The camera head of a pipe crawler rolls endlessly about a hollow shaft. This part drives that shaft from a small gearmotor's pinion.

Take the rear face of the shaft's ball bearing as zero and measure backwards. The shaft is 17 mm across with a flat 7.5 mm from its centre, over the whole length concerned. A circlip sits with its front face at 11.9 mm. The bearing's inner ring is 19.9 mm across, and the shield round it lies 0.3 mm deeper.

The pinion has 18 teeth of module 0.8 and lies between 6.9 and 11.9 mm, its axis 22.4 mm from the shaft's. A wall with a 23 mm hole stands in front, up to 6.4 mm; behind it the room is 35 mm across.

The motor's clutch limits the tooth force to 111 N. Speed is about 7 rpm, in dry gas with a little grease. One per crawler, 100 a year.

An axis distance of 22.4 mm at module 0.8 makes 56 teeth in all, so this gear has 38. That is 32 mm over the tips, inside the 35 mm room, and it raises the motor's torque 2.1 times.

Load and speed are low and the place is dry, so free-cutting C360 brass will do, turned and hobbed, with the bore's flat broached, and without heat treatment. The teeth are 5 mm wide, like the pinion's: 111 / (5 x 0.8 x 0.38) = 73 N/mm² at the root.

A 20.5 mm hub reaches forward through the wall's 23 mm hole to the bearing. The whole piece is 11.9 mm long and so fills the space between inner ring and circlip. It needs no spacer, and no screw that could work loose.

The bore has a flat to match the shaft's, with 0.02 mm of room. It runs the full length, which spreads the drive over 11.9 mm instead of the 5 mm under the teeth.

CAD program (FreeCAD, mm):

```python
"""Roll gear. Its origin is on the axis at the rear face, 11.9 mm behind the bearing, and Z points forward to the bearing."""

from math import acos, cos, degrees, pi, radians, sin, tan

import FreeCAD as App
import Part
from FreeCAD import Vector

SLIP = 0.02
B6803 = (17, 26, 5)
ROLL_BEARINGS = (-2.6, 12)
ROLL_M = 0.8
ROLL_TEETH = (18, 38)
ROLL_GEAR_Y = 9.5
ROLL_GEAR_W = 5
ROLL_FLAT = 7.5


def polar(r, angle):
    return Vector(r * cos(radians(angle)), r * sin(radians(angle)), 0)


def half_tooth(m, teeth, r, backlash):
    """Half the angle that an involute tooth of 20 degrees spans at radius r."""
    involute = lambda a: tan(a) - a
    base = m * teeth / 2 * cos(radians(20))
    return degrees((pi * m / 2 - backlash) / (m * teeth) + involute(radians(20)) - involute(acos(min(base / r, 1))))


def backlash(m):
    return round(0.08 * m + 0.02, 2)


def toothed(m, teeth):
    """The outline of a spur gear, with a tooth on +X."""
    root, tip = m * (teeth / 2 - 1.25), m * (teeth / 2 + 1)
    start = max(root, m * teeth / 2 * cos(radians(20)))
    flank = [(r, half_tooth(m, teeth, r, backlash(m))) for r in (start, (start + tip) / 2, tip)]
    foot = flank[0][1]
    edges = []
    for k in range(teeth):
        at = lambda r, a: polar(r, 360 * k / teeth + a)
        if start > root:
            edges.append(Part.LineSegment(at(root, -foot), at(start, -foot)).toShape())
        edges.append(Part.Arc(*[at(r, -a) for r, a in flank]).toShape())
        edges.append(Part.Arc(at(tip, -flank[2][1]), at(tip, 0), at(tip, flank[2][1])).toShape())
        edges.append(Part.Arc(*[at(r, a) for r, a in reversed(flank)]).toShape())
        if start > root:
            edges.append(Part.LineSegment(at(start, foot), at(root, foot)).toShape())
        edges.append(Part.Arc(at(root, foot), at(root, 180 / teeth), at(root, 360 / teeth - foot)).toShape())
    return Part.Face(Part.Wire(edges))


def gear_teeth(m, teeth, width):
    return toothed(m, teeth).extrude(Vector(0, 0, width))


def flatted_bore(d, flat, length):
    bore = Part.makeCylinder(d / 2 + SLIP, length)
    return bore.cut(Part.makeBox(d, d + 1, length, Vector(flat + SLIP, -(d + 1) / 2, 0)))


length = ROLL_GEAR_Y + ROLL_GEAR_W + ROLL_BEARINGS[0]
p = gear_teeth(ROLL_M, ROLL_TEETH[1], ROLL_GEAR_W)
p = p.fuse(Part.makeCylinder(10.25, length)).removeSplitter()
p = p.cut(flatted_bore(B6803[0], ROLL_FLAT, length))

result = p
Part.show(result)
```
